Technicians take this skin off the back of a hospital robot, by hand and without tools, each time they change its battery. Positions are from the robot's centre and the floor. It fastens to a 4 mm steel wall 309 behind, at two holes 105 either side and 195 high. The battery's handle reaches 333 behind, and the tunnel floor below it ends in a rubber-edged lip 373 behind. A safety scanner 316 behind and 205 right needs a free view from 176 to 206 high. A control panel fills the left corner, beyond 215 out and above 222. Overhead, the floor of a fixed housing starts 405 behind and lies 275 high, so the skin has to come out under it. Its upper edge runs under two corner bumpers, 274 high and beyond 110 out, and between them under a top cover, 296 high. Sensors in the bumpers look down and out past it. Side covers meet it on seams that run from 316 behind and 205 out to 339 behind and 280 out. It also carries two signal lamps that snap into 38 × 18 openings, and a 200 × 10 strip of status lights with a 3 mm lead. Yearly need: 200, over five years.

The cover is handled often and has openings on several levels, so I mould it in PC-ABS with a 3 mm wall. A thousand pieces carry the mould.

Two push catches in 4 mm deep pockets replace screws. The outer face stays at 390, 15 mm short of the housing's floor, which leaves room to pull the cover back, lower it and draw it out.

The middle bulges to 345 to clear the battery's handle. Below it a skirt reaches down to 34 mm above the floor and hides the tunnel's mouth; the floor's lip backs it against knocks.

A waist opens the scanner's view, and the ledge is cut out round it at 46 mm radius with a low lip. At the waist wall the ledge lies 177 high at the left end, but only 174 from the scanner to the far side of the bulge, where a 3 mm step joins the two. At 177 throughout, the ledge would stand 1 mm into the view and the lip 2.5 mm; at 174 the lip ends 0.5 mm below it. I ask the designers of the front and side covers to lower their ledges by the same 3 mm, from each scanner to the bulges beside it, before the moulds are cut: theirs reach into the view too, and the right side cover must meet this one at the seam. The covers' other ends stay at 177, for at the front right a caster's mount rises to 2 mm below the side cover's ledge. The bulge hides the last 12 degrees along the wall, a sliver that reaches 27 mm past the cover at its left end; the scanner's field must be set to leave it out. In the left corner the upper band is left away beyond 215, and a rim at about 224 remains round the control panel's floor.

Ledges and roofs lean 3 degrees, so the mould opens straight to the rear.

The part in CadQuery (millimetres):

```python
"""Rear cover, drawn facing -y: behind the robot is -y here, its right is +x, and the floor is z = 0."""

import math
import cadquery as cq

SIDES = (-1, 1)
HALF_LENGTH, HALF_WIDTH, BASE_HEIGHT, CORNER_R = 390, 280, 300, 52
WALL, RETURN = 3, 12
WAIST_X, WAIST_Y = 316, 205  # the scanners stand on two corners of the waist
BLOCK_Y = 110  # where the corner blocks begin
SEAM_X = 339
LEDGE_SLOPE, EDGE_DRAFT = 0.052, 0.03  # 3 degrees on ledges and roofs
BAND_FOOT_Z, LEDGE_Z, ROOF_Z = 123, 177, 213  # heights at the waist wall; these faces slope from there
VIEW_LEDGE_Z = 174  # the ledge from the scanner to the far side of the bulge: its lip too stays below the view, which begins at 176
BLOCK_TOP_Z, PANEL_TOP_Z, RIM_TOP_Z = 277, 297.8, 228
BAND_LOW_Z, UPPER_LOW_Z = 127, 217  # heights at the outline
BUMPER_Z, BUMPER_TOP_Z = 274, 296
SCOOP_WIDTH, SCOOP_Z, SCOOP_DEPTH = 96, 252, 12
LAMP_FROM_BLOCK = 41
LAMP_Z = 235
LAMP_HOLE = (38, 18)
COVER_SCREW_Z, COVER_HOLE, POCKET_D, POCKET_DEPTH = 195, 8, 19, 4
SCANNER_PAD_R, SCANNER_PAD_DROP, SCANNER_HOLE_R, SCANNER_LIP = 71, 6, 46, (3, 1.5)
SKIRT_Z, SKIRT_LEAN, SKIRT_TAPER, SKIRT_BEVEL = 34, 0.056, 0.098, 13
GUSSET_SLOPE = 0.56
PANEL_CORNER = 215  # the rear cover is open beyond this, for the control panel
FAN, RECESS, SCREW = (0, 30, 60), (5, 24), 105
BULGE, SKIRT = (95, 345), (81, 374)  # middle of the rear cover: half width, distance out
STRIP_HOLE = 5
STRIP_HOLE_Z = 206
REACH = 2000  # more than the size of any body


def facing(origin, normal):
    normal = cq.Vector(normal)
    return cq.Plane(cq.Vector(origin), normal.cross(cq.Vector(1, 0, 0)), normal)


def turned_round(plane):
    return facing(plane.origin, plane.zDir * -1)


def facet(out, across=0, height=0, per_across=0.0, per_height=0.0, side=1):
    """A face of a cover that stands `out` from the middle at that place, and changes at the given rates."""
    return facing((side * across, -out, height), (-side * per_across, -1, -per_height))


def flank(half, height, per_height):
    """Both flanks of a skirt or tab, `half` from the middle at that height."""
    return [facing((s * half, -HALF_LENGTH, height), (s, -EDGE_DRAFT, -per_height)) for s in SIDES]


def slopes(height, way):
    """A ledge (way 1) or a roof (-1) that thins outward, and fans round the corners."""
    turns = [(s, math.radians(a)) for a in FAN for s in (SIDES if a else (1,))]
    return [
        facing(
            (s * WAIST_Y, -WAIST_X, height),
            (s * LEDGE_SLOPE * math.sin(a), -LEDGE_SLOPE * math.cos(a), way),
        )
        for s, a in turns
    ]


def faceted(facets, inset=0.0, start=None):
    """What lies behind all the facets."""
    body = start
    if body is None:
        body = cq.Workplane("XY", origin=(0, -HALF_LENGTH - 60, -40)).box(
            2 * (HALF_LENGTH + 20),
            HALF_LENGTH + 60 - WAIST_Y / 2,
            BASE_HEIGHT + 110,
            centered=(True, False, False),
        )
    for plane in facets:
        behind = cq.Workplane(plane).workplane(offset=-inset).rect(2 * REACH, 2 * REACH).extrude(-REACH)
        body = body.intersect(behind)
    return body


def scanner_round(radius, z0, z1):
    """A round about the scanner that opens toward the inside."""
    lean = math.radians(4)
    x, y = radius * math.cos(lean), -radius * math.sin(lean)
    return (
        cq.Workplane("XY", origin=(WAIST_Y, -WAIST_X, z0))
        .moveTo(-x, y)
        .threePointArc((0, -radius), (x, y))
        .lineTo(x + 90 * math.tan(lean), y + 90)
        .lineTo(-x - 90 * math.tan(lean), y + 90)
        .close()
        .extrude(z1 - z0)
    )


def skirt_bodies(inset):
    half, out = SKIRT
    bevels = [facet(out, half - SKIRT_BEVEL, SKIRT_Z, -1, 2 * SKIRT_TAPER, s) for s in SIDES]
    skirt = [facet(out, 0, SKIRT_Z, 0, SKIRT_LEAN), *bevels, slopes(VIEW_LEDGE_Z, 1)[0]]
    bulge = [facet(BULGE[1]), *[facet(WAIST_X, BULGE[0], 0, -1, 0, s) for s in SIDES]]
    return [faceted(skirt, inset), faceted(bulge, inset)]


def plan_body(inset):
    return (
        cq.Workplane("XY", origin=(0, inset - HALF_LENGTH, -40))
        .box(
            2 * (HALF_WIDTH - inset),
            HALF_LENGTH - inset - WAIST_Y / 2,
            BASE_HEIGHT + 110,
            centered=(True, False, False),
        )
        .edges("|Z and <Y")
        .fillet(CORNER_R - inset)
    )


def lower_form(inset):
    """Lower band with its skirt, and the waist."""
    form = faceted([facet(WAIST_X)], inset)
    for side, ledge_z in zip(SIDES, (LEDGE_Z, VIEW_LEDGE_Z)):
        band = [*slopes(ledge_z, 1), facet(HALF_LENGTH, BLOCK_Y, 0, 1, 0, side)]
        form = form.union(faceted(band, inset, plan_body(inset)))
    for body in skirt_bodies(inset):
        form = form.union(body)
    return form


def cover_form(inset):
    """The cover as a solid body; with an inset, the room behind its wall."""
    low, high = RECESS
    lean = (low - high) / (BUMPER_TOP_Z - UPPER_LOW_Z)
    recess = [
        facet(HALF_LENGTH - low, 0, UPPER_LOW_Z, 0, lean),
        *[facet(HALF_LENGTH, BLOCK_Y, 0, 1, 0, s) for s in SIDES],
    ]
    scoop_floor = facet(HALF_LENGTH, 0, SCOOP_Z, 0, -SCOOP_DEPTH / (BUMPER_Z - SCOOP_Z))
    scoops = [
        [
            scoop_floor,
            facet(HALF_LENGTH, BLOCK_Y, 0, -1, 0, s),
            facet(HALF_LENGTH, BLOCK_Y + SCOOP_WIDTH, 0, 1, 0, s),
        ]
        for s in SIDES
    ]
    upper = faceted(slopes(ROOF_Z, -1), inset, plan_body(inset))
    for hollow in (recess, *scoops):
        upper = upper.cut(faceted([turned_round(f) for f in hollow], -inset))
    pad = scanner_round(SCANNER_PAD_R - inset, LEDGE_Z, LAMP_Z)
    upper = upper.union(faceted(slopes(ROOF_Z - SCANNER_PAD_DROP, -1), inset, pad))

    # as seen from the front: band, gussets, skirt
    sole = facing((0, -HALF_LENGTH + 20, SKIRT_Z), (0, -EDGE_DRAFT, -1))
    profile = (
        faceted(slopes(BAND_FOOT_Z, -1), inset)
        .union(faceted([*flank(BLOCK_Y, BAND_LOW_Z, GUSSET_SLOPE), sole], inset))
        .union(faceted([*flank(SKIRT[0], SKIRT_Z, SKIRT_TAPER), sole], inset))
    )

    form = lower_form(inset).intersect(profile).union(upper)
    for s in SIDES:
        pocket = cq.Solid.makeCone(
            POCKET_D / 2 + inset,
            POCKET_D / 2 + inset + 0.2,
            POCKET_DEPTH + 0.1,
            pnt=cq.Vector(s * SCREW, -WAIST_X + POCKET_DEPTH + inset, COVER_SCREW_Z),
            dir=cq.Vector(0, -1, 0),
        )
        form = form.cut(pocket)
    return form


def cover_backs():
    """The hollows that open to the inside: behind the wall, behind the turned-in lower edge, and round the scanner."""
    edge_top = facing((0, 0, BAND_LOW_Z + 2 * WALL), (0, 0, 1))
    under = faceted([edge_top], 0, lower_form(RETURN))
    return [cover_form(WALL), under, scanner_round(SCANNER_HOLE_R, LEDGE_Z - 12, UPPER_LOW_Z + 8)]


def cover_share():
    """The part of the ring of covers that is this one's, from seam to seam."""
    slant = (SEAM_X - WAIST_X) / (HALF_WIDTH - WAIST_Y)
    edge = [
        (WAIST_Y - 11, WAIST_X - 30),
        (WAIST_Y - WALL - 1, WAIST_X + 0.6),
        (WAIST_Y + 1, WAIST_X + 0.6),
        (WAIST_Y + 141, WAIST_X + 0.6 + 140 * slant),
        (WAIST_Y + 141, HALF_LENGTH + 60),
    ]
    return (
        cq.Workplane("XY", origin=(0, 0, -40))
        .polyline([*[(a, -d) for a, d in edge], *[(-a, -d) for a, d in edge[::-1]]])
        .close()
        .extrude(BASE_HEIGHT + 110)
    )


def make_rear_cover():
    # the upper edge runs under the bumpers and the top cover
    corner = facing((-PANEL_CORNER, -HALF_LENGTH, 0), (-1, -EDGE_DRAFT, 0))
    gate_land = facing((0, 0, PANEL_TOP_Z - LEDGE_SLOPE * (HALF_LENGTH - RECESS[1] - WAIST_X)), (0, 0, 1))
    top = (
        faceted([*slopes(BLOCK_TOP_Z, 1), corner])
        .union(faceted([slopes(PANEL_TOP_Z, 1)[0], gate_land, *flank(BLOCK_Y - 0.8, 0, 0)]))
        .union(faceted(slopes(RIM_TOP_Z, 1)))
    )

    # lip round the scanner
    lip = faceted(
        slopes(VIEW_LEDGE_Z + SCANNER_LIP[1], 1),
        0,
        scanner_round(SCANNER_HOLE_R + SCANNER_LIP[0], VIEW_LEDGE_Z - 6, VIEW_LEDGE_Z + 6),
    )
    shell = cover_form(0).union(lip).intersect(cover_share()).intersect(top)
    for hollow in cover_backs():
        shell = shell.cut(hollow)

    lamp_holes = (
        cq.Sketch()
        .push([(s * (BLOCK_Y + LAMP_FROM_BLOCK), LAMP_Z) for s in SIDES])
        .rect(*LAMP_HOLE)
        .reset()
        .vertices()
        .fillet(3)
    )
    shell = shell.cut(
        cq.Workplane("XZ")
        .workplane(offset=HALF_LENGTH - WALL - 1)
        .placeSketch(lamp_holes)
        .extrude(WALL + 2, taper=-1)
    )
    shell = shell.cut(
        cq.Workplane("XZ")
        .workplane(offset=WAIST_X - 10)
        .pushPoints([(s * SCREW, COVER_SCREW_Z) for s in SIDES])
        .circle(COVER_HOLE / 2)
        .extrude(10)
    )
    # where the status light's lead goes in, at the end without a scanner
    strip_hole = cq.Solid.makeCone(
        STRIP_HOLE / 2,
        STRIP_HOLE / 2 + 0.1,
        WALL + 0.1,
        pnt=cq.Vector(-(WAIST_Y - 45), -WAIST_X + WALL, STRIP_HOLE_Z),
        dir=cq.Vector(0, -1, 0),
    )
    return shell.cut(strip_hole)


result = make_rear_cover()
```
